- Passes the thrust of a coil spring inside a swinging gate to a fixed socket, and so shuts the gate.
- Datum: centre of the socket, with X along the spring's axis, gate shut.
- Socket: an open round cup, 1.7 mm across, in a slot 1.8 mm wide.
- Spring: 2.8 mm outside, 1.7 mm inside, in a 3 mm hole. Its end is centred at X 4.8 mm, 3.4 mm to the side.
- The part leaves the gate through a slit 1.8 mm wide. It rocks 43° in the socket while the gate opens, and its angle to the spring's axis changes from 42° to 31°.
- Thrust along the part: 16 N shut, 29 N open.
- No lubrication after fitting. Two per clip, 400,000 a year.

Both ends must rock under load, and nothing may need a pin. A ball on a round-ended stem does this in one piece.

The ball is 2.8 mm across, the same as the spring. It nests in the end coil and slides in the 3 mm hole at any angle. The stem is 1.5 mm thick, which leaves 0.15 mm a side in the 1.8 mm slits. Its round tip sits in the 1.7 mm cup. From the centre of the tip to the centre of the ball is 5.1 mm, set by the socket and the spring's end. Stress does not decide the stem: 29 N on 1.77 mm² is 16 MPa.

It is cold headed from C10C steel wire in two blows, a gathered cone and then the ball. The ball is 1.9 times the wire's diameter, which two blows can gather. Nickel plating keeps off rust.

The part in CadQuery (millimetres):

```python
"""Plunger. Drawn from the centre of its round tip, with Z along the stem toward the ball.

The brief's datum is the socket's centre, with X along the spring. PIVOT and SOCKET are
given in the clip's own axes, and serve only to find the plunger's length.
"""

from math import sqrt
import cadquery as cq

PIVOT = cq.Vector(12.7, 16.2, 0)
GATE_LEAN = 20
GATE = cq.Location(PIVOT, cq.Vector(0, 0, 1), -GATE_LEAN)
SPRING_D = 2.8
SPRING_WIRE = 0.55
SPRING_FITTED = 12.5
SPRING_FLOOR = 18
SPRING_RISE = 0.2
SPRING_DIP = 4
BALL_D = SPRING_D
STEM_D = 1.5
SOCKET = cq.Vector(12, 13, 0)
SOCKET_D = 1.7
BORE = cq.Location(cq.Vector(0, SPRING_RISE, 0), cq.Vector(0, 0, 1), -SPRING_DIP)
SPRING = GATE * BORE * cq.Location(
    cq.Vector(SPRING_FLOOR - SPRING_FITTED, 0, 0), cq.Vector(0, 1, 0), 90
)
BALL = SPRING * cq.Location(
    cq.Vector(0, 0, -sqrt(BALL_D**2 - (SPRING_D - 2 * SPRING_WIRE) ** 2) / 2)
)  # nests in the end coil
STEM_TIP = SOCKET - cq.Vector((SOCKET_D - STEM_D) / 2, 0, 0)
PLUNGER_L = (cq.Vector(*BALL.toTuple()[0]) - STEM_TIP).Length

plunger = (
    cq.Workplane("XZ")
    .moveTo(0, -STEM_D / 2)
    .threePointArc((STEM_D / 2 * sqrt(0.5), -STEM_D / 2 * sqrt(0.5)), (STEM_D / 2, 0))
    .lineTo(STEM_D / 2, PLUNGER_L - sqrt(BALL_D**2 - STEM_D**2) / 2)
    .threePointArc((BALL_D / 2, PLUNGER_L), (0, PLUNGER_L + BALL_D / 2))
    .close()
    .revolve(360, (0, 0, 0), (0, 1, 0))
)

result = plunger
```
